- A reduction gear between two others in a hand-sized robot's drive; it steps the speed down by 3.75 on each side.
- Runs free on a fixed 1.5 mm steel pin between housing faces at z = 0 and z = 8.2.
- Driven by: a nylon pinion, 8 teeth, module 0.5, 20°, profile shift +0.35, axis 9.5 mm away, teeth from z = 3.8 to 8.05. Below them the same piece is a disc with face teeth, radius 6.6, from z = 1.8 to 3.8.
- Drives: a nylon gear, 30 teeth, module 0.5, profile shift -0.35, tip radius 7.85, axis 9.5 mm away, teeth from z = 0.3 to 4.3.
- The driven gear's steel shaft, 2.5 mm, runs on past this gear over the full height.
- Tooth loads with the motor stalled: up to 4.7 N coming in, 13 N going out.
- About 1,070 rpm at most, both directions, light grease.
- Yearly need: 200,000.

Two steps of 3.75 at module 0.5 mean a 30-tooth wheel and an 8-tooth pinion on one body. Both neighbours are nylon, so this one is acetal.

The wheel's teeth are 2.45 mm wide, from z = 5.3 to 7.75, for at most 4.7 N. They run 1 mm above the driven gear. Their tip radius is 7.85 mm, and the neighbouring shaft's surface is 9.5 - 1.25 = 8.25 mm away, so they pass it with 0.4 mm.

The pinion fills the rest of the height down to z = 0.15 and so covers the full 4 mm of the gear that takes 13 N. Its tip radius is 2.65 mm, so it passes the driving piece's disc with 9.5 - 6.6 - 2.65 = 0.25 mm. A profile shift of +0.35 thickens its 8 teeth at the root; the wheel has -0.35, which keeps the centres at 9.5 mm.

The web is sunk 0.8 mm on top so that the gate marks touch nothing. A small hub there stops 0.15 mm short of the housing; with the 0.15 mm below the pinion, the end play is 0.3 mm.

The model, in CadQuery:

```python
"""Middle gear."""

from math import acos, cos, degrees, pi, radians, sin, tan
import cadquery as cq

DRAFT = 0.6
CASE_WALL = 1.2
CASE_DEEP = 9.4
MODULE = 0.5
PRESSURE = 20
BACKLASH = 0.08
PINION_TEETH = 8
WHEEL_TEETH = 30
PINION_FORM = (0.35, 0.95, 1.25)
WHEEL_FORM = (-0.35, 1.05, 1.15)
STAGE_Z = [(5.3, 7.75), (0.3, 4.3)]  # the wide output teeth take 13 N at stall
WEB_D, WEB_SUNK = 11, 0.8  # the middle gear's web is sunk, so that its gate marks touch nothing
GEAR_PLAY = 0.15  # at each end
GEAR_TOP = CASE_DEEP - CASE_WALL - GEAR_PLAY
PIN_D = 1.5
GEAR_HUB_D = 3.2
PIN_BORE_D = PIN_D + 0.08
UP, DOWN = (0, 0, 1), (0, 0, -1)


def lean(length, draft=DRAFT):
    return length * tan(radians(draft))


def polar(r, angle):
    return r * cos(radians(angle)), r * sin(radians(angle))


def peg(at, way, d, length):
    """A round boss or cored hole that narrows along its way."""
    return cq.Workplane(obj=cq.Solid.makeCone(
        d / 2, d / 2 - lean(length), length, cq.Vector(*at), cq.Vector(*way)
    ))


def involute(angle):
    return tan(angle) - angle


def half_tooth(teeth, shift, r, backlash):
    """Half of a tooth's angle at radius r, in radians."""
    alpha, base = radians(PRESSURE), MODULE * teeth / 2 * cos(radians(PRESSURE))
    thick = MODULE * (pi / 2 + 2 * shift * tan(alpha)) - backlash
    return thick / (MODULE * teeth) + involute(alpha) - involute(acos(min(base / r, 1)))


def spur_teeth(teeth, form, z0, z1):
    """Involute teeth; the backlash comes off the wheels."""
    shift, addendum, dedendum = form
    pitch, backlash = MODULE * teeth / 2, BACKLASH * (shift < 0)
    root, tip = pitch + MODULE * (shift - dedendum), pitch + MODULE * (shift + addendum)
    base = max(pitch * cos(radians(PRESSURE)), root + 0.05)
    flank = [(r, degrees(half_tooth(teeth, shift, r, backlash))) for r in (base, (2 * base + tip) / 3, tip)]
    foot, step = flank[0][1], 360 / teeth
    gear = cq.Workplane("XY", origin=(0, 0, z0)).moveTo(*polar(root, -foot))
    for k in range(teeth):
        a = k * step
        rise = [polar(r, a - half) for r, half in flank]
        fall = [polar(r, a + half) for r, half in reversed(flank)]
        if k:
            gear = gear.lineTo(*polar(root, a - foot))
        gear = (
            gear.lineTo(*rise[0])
            .threePointArc(rise[1], rise[2])
            .lineTo(*fall[0])
            .threePointArc(fall[1], fall[2])
            .lineTo(*polar(root, a + foot))
        )
    return gear.close().extrude(z1 - z0)


gear = (
    spur_teeth(WHEEL_TEETH, WHEEL_FORM, *STAGE_Z[0])
    .union(spur_teeth(PINION_TEETH, PINION_FORM, GEAR_PLAY, STAGE_Z[0][0]))
    .cut(peg((0, 0, STAGE_Z[0][1]), DOWN, WEB_D, WEB_SUNK))
    .union(peg((0, 0, STAGE_Z[0][1] - WEB_SUNK), UP, GEAR_HUB_D + 0.2, GEAR_TOP - STAGE_Z[0][1] + WEB_SUNK))
    .cut(cq.Workplane("XY").circle(PIN_BORE_D / 2).extrude(CASE_DEEP))
)
# The chamfer at the mouth of the hole.
gear = gear.faces(">Z").edges(cq.selectors.RadiusNthSelector(0)).chamfer(0.2)

result = gear
```
